A laboratory shaker's housing is a 3 mm ABS shell with a recessed front for the control panel. The shell is cut away where its top meets the recess, and this part closes that corner with a rounded front edge.

Datum: middle of the recessed wall's face; x across, y up the wall, z outward.
- The shell ends at y = 42 and at z = -7, and the part is bonded to both edges.
- At the cut, the shell's outer top is at y = 67.8 and falls forward at 10.5 degrees. Its sides are 277.6 mm apart outside at y = 42 and lean in by 1 degree each, with 11 mm radii along the top and 5.5 mm radii where they meet the recessed wall.
- The control panel, 2 mm thick and 266 mm wide, lies on the wall up to y = 43.5. The lower joint must not show.
- Hands reach the knobs below, so stay within z = 30.
- Our shop's tools have no moving inserts.
- It is wiped with detergent and 70% ethanol.
- 1,000 a year.

The part has to bond to ABS and continue a 3 mm shell, so I vacuum-form it from the same sheet. Solvent then welds the two into one skin.

With no moving inserts, the shape must leave its tool in one straight pull. I pull along z. Going outward, the top falls at 10.5 degrees and the underside rises at 31.5 degrees, so the section only narrows and nothing locks. The shell's sides, though, carried straight on, would close in by only 0.2 degrees along z, and the ABS shrinks onto them as it cools. So the part's sides lean in by 2 degrees along z, starting from the rear edge. That takes 0.7 mm off each side at the nose and leaves a 0.2 mm step at the lower joint, to be sanded off.

The underside starts at y = 45.5, 2 mm above the control panel's edge. It meets the top in a nose of 5.5 mm radius that reaches z = 16.7, well short of the limit, which leaves room for fingers.

The lower edge stops at y = 42.1. That leaves 0.1 mm for the solvent and puts the joint 1.4 mm below the panel's top edge, out of sight along the panel's 266 mm. Past the panel a bare gap would show, for 5.8 mm at each end of the front and 7 mm back along each side. There I have it filled with the same ABS dissolved in the solvent, and sanded flush once hard. The rear edge has the same 0.1 mm gap. The 11 mm radii run on from the shell's.

The part in CadQuery (millimetres):

```python
"""Brow."""

import math
import cadquery as cq


def polar(r, angle, x=0, y=0):
    return x + r * math.cos(math.radians(angle)), y + r * math.sin(math.radians(angle))


HOUSING_W, HOUSING_BACK, HOUSING_BOTTOM, HOUSING_TOP, WALL = 279, 178, 12, 151, 3  # width and back at the height of the panel's middle
EDGE_R, FRONT_R, CREASE_R = 11, 5.5, 2
HOUSING_DRAFT = 1  # the shell is vacuum-formed, and its inside lies on the tool; its walls lean
PANEL_Y, PANEL_Z, PANEL_TILT = -148, 86, 10.5  # middle of the panel's face, and its lean
RECESS, BROW_SLOPE = 91, 42  # height of the recessed front; underside of the brow
SEAM_UP, SEAM_DEEP, SEAM_GAP = 42, 7, 0.1  # the brow would lock the forming tool, so it is formed apart and solvent-welded on, behind the panel's top edge
BROW_LEAN = 1.8  # added to the sides' 0.2 degrees along the brow's pull, from the seam on, so that it leaves its tool
LIP_Y, LIP_Z, LIP_R = -175, 21, 9
PANEL_T = 2
PANEL = cq.Plane((0, PANEL_Y, PANEL_Z), (1, 0, 0), (0, *polar(1, 180 - PANEL_TILT)))
WINDOW = cq.Plane(PANEL.toWorldCoords((0, 0, -PANEL_T)), PANEL.xDir, PANEL.zDir)  # the housing's face behind the panel


def flare(z):
    """How far the housing's drafted walls stand out at the height z."""
    return (PANEL_Z - z) * math.tan(math.radians(HOUSING_DRAFT))


def housing_room(bottom):
    """The room inside the housing, down to the height bottom, with its sides leaning as the brow's do."""
    low, depth = -22, 400
    back, seam = HOUSING_BACK - WALL + flare(low), WINDOW.toWorldCoords((0, SEAM_UP, -SEAM_DEEP))
    ahead, up = polar(math.tan(math.radians(BROW_LEAN)), PANEL_TILT)  # the added lean, per mm forward and per mm up
    near, far = (
        HOUSING_W / 2 - WALL + flare(low) + ahead * (y - seam.y) + up * (seam.z - low) for y in (back - depth, back)
    )
    top, foot = (WINDOW.toWorldCoords((0, side * RECESS / 2, 0)).toTuple()[1:] for side in (1, -1))
    room = (
        cq.Workplane("XY", origin=(0, 0, low))
        .polyline([(-near, back - depth), (near, back - depth), (far, back), (-far, back)])
        .close()
        .extrude(HOUSING_TOP - WALL - low, taper=HOUSING_DRAFT + math.degrees(up))
        .edges()
        .filter(lambda e: e.Center().z > 0 and e.Center().y > LIP_Y)
        .fillet(EDGE_R - WALL)
    )
    front = (  # lip, recess and brow
        cq.Workplane("YZ", origin=(-HOUSING_W, 0, 0))
        .polyline([
            polar(50, -90 - HOUSING_DRAFT, LIP_Y, LIP_Z),
            (LIP_Y, LIP_Z),
            foot,
            top,
            polar(60, 180 - BROW_SLOPE, *top),
            (-250, 200),
            (-250, -30),
        ])
        .close()
        .offset2D(WALL, "intersection")
        .extrude(2 * HOUSING_W)
    )
    for corner, radius in (((LIP_Y, LIP_Z), LIP_R - WALL), (foot, CREASE_R + WALL), (top, CREASE_R + WALL)):
        front = front.edges(cq.selectors.NearestToPointSelector((0, *corner))).fillet(radius)
    room = (
        room.cut(front)
        .edges()
        .filter(lambda e: e.BoundingBox().ymax < top[0] + 2 * WALL and e.Center().z > -15)
        .filter(lambda e: abs(e.Center().x) > 1 or e.Center().z > HOUSING_TOP - WALL - 1)
        .fillet(FRONT_R - WALL)
    )
    above = cq.Workplane("XY", origin=(0, 0, bottom)).box(
        2 * HOUSING_W, 2 * HOUSING_W, HOUSING_TOP, centered=(True, True, False)
    )
    return room.intersect(above)


def housing_skin():
    return housing_room(HOUSING_BOTTOM).solids().faces("<Z").shell(WALL)


def brow_block(up=SEAM_UP, deep=SEAM_DEEP):
    """All that lies above and before the brow's seam, from the middle of the window."""
    return cq.Workplane("XY", origin=(0, up, -deep)).box(2 * HOUSING_W, 50, 50, centered=(True, False, False))


skin = cq.Workplane(obj=housing_skin().val().moved(cq.Location(WINDOW).inverse))
brow = skin.intersect(brow_block(SEAM_UP + SEAM_GAP, SEAM_DEEP - SEAM_GAP))

result = brow
```
